The door of our bench-top oven needs a handle that opens it with one hand. Fingers must fit behind it, and it should look and feel smooth. We make 400 ovens a year.

It stands upright on the door's sheet steel face, which is 1.21 mm thick. The face has two 4.5 mm holes, 86 mm apart, one above the other. They lie on the middle of a flat strip about 24 mm wide, and the handle's seat must stay on that strip. The holes can be reached from behind while the door is being built, and nothing should show in front.

Opening takes up to 50 N, pulled straight out at the middle. Somebody may also press down on it with 150 N. It is touched with damp hands and wiped with alcohol.

A one-hand pull of 50 N with no visible screws suggests a bow on two feet, tapped from below. Its curves would take long to mill, and 400 a year don't pay for a die. Investment casting in brass gives the shape directly; the feet are then ground flat and the bow is polished and chromed.

The bow is 112 mm long and 24 mm high. Fingers have 68 mm between the feet and 17.5 mm of depth at the middle. There the bar is 13 mm wide and 6.5 mm thick, with rounded edges. Under the pull it sees 50 x 86 / 4 / 82 = 13 MPa, which is little for cast brass.

In plan it narrows toward the ends. At the screws it is still 9.2 mm wide, which leaves 2.6 mm beside an M4 thread. The thread is 8 mm deep. An M4 x 8 screw through the door's sheet engages 6.8 mm and can't bottom.

The part in build123d (millimetres):

```python
"""Handle. Its seat is at z = 0, midway between the screws; z points away from the door and y up along it."""

from math import radians, tan
from build123d import *

HANDLE_L = 112
HANDLE_W = 13
HANDLE_H = 24
HANDLE_PITCH = 86
HANDLE_TAP = (8, 10.5)
POINT = tan(radians(31))  # slope of a drill's point


def turned(*rows):
    """A solid of revolution about z through rows of (diameter, z)."""
    with BuildPart() as solid:
        with BuildSketch(Plane.XZ):
            Polygon((0, rows[0][1]), *[(d / 2, z) for d, z in rows if d], (0, rows[-1][1]), align=None)
        revolve()
    return solid.part


def handle_bow():
    end, foot, side = HANDLE_L / 2, HANDLE_L / 2 - 22, HANDLE_W / 2
    with BuildPart() as bow:
        with BuildSketch(Plane.YZ) as profile:
            with BuildLine():
                Polyline((foot, 13), (foot, 0), (end, 0), (end - 2, 15))
                mirror(about=Plane.YZ)
                ThreePointArc((end - 2, 15), (0, HANDLE_H), (2 - end, 15))
                ThreePointArc((foot, 13), (0, HANDLE_H - 6.5), (-foot, 13))
            make_face()
            fillet(profile.vertices().filter_by_position(Axis.Y, 10, 16), 4)
        extrude(amount=HANDLE_W, both=True)
        with BuildSketch():
            with BuildLine():
                ThreePointArc((3.2, -end - 1), (side, 0), (3.2, end + 1))
                ThreePointArc((-3.2, -end - 1), (-side, 0), (-3.2, end + 1))
                Line((-3.2, end + 1), (3.2, end + 1))
                Line((-3.2, -end - 1), (3.2, -end - 1))
            make_face()
        extrude(amount=HANDLE_H + 1, mode=Mode.INTERSECT)
        flanks = bow.faces().sort_by(Axis.X)
        fillet([edge for flank in (flanks[0], flanks[-1]) for edge in flank.edges() if edge.center().Z > 1], 2.2)
    return bow.part


def tapped(d, drill, thread, depth):
    """A blind tapped hole, upward from z = 0."""
    return turned((d, 0), (d, thread), (drill, thread), (drill, depth), (0, depth + drill / 2 * POINT))


with BuildPart() as handle:
    add(handle_bow())
    with GridLocations(0, HANDLE_PITCH, 1, 2):
        add(tapped(4, 3.3, *HANDLE_TAP), mode=Mode.SUBTRACT)

result = handle.part
```
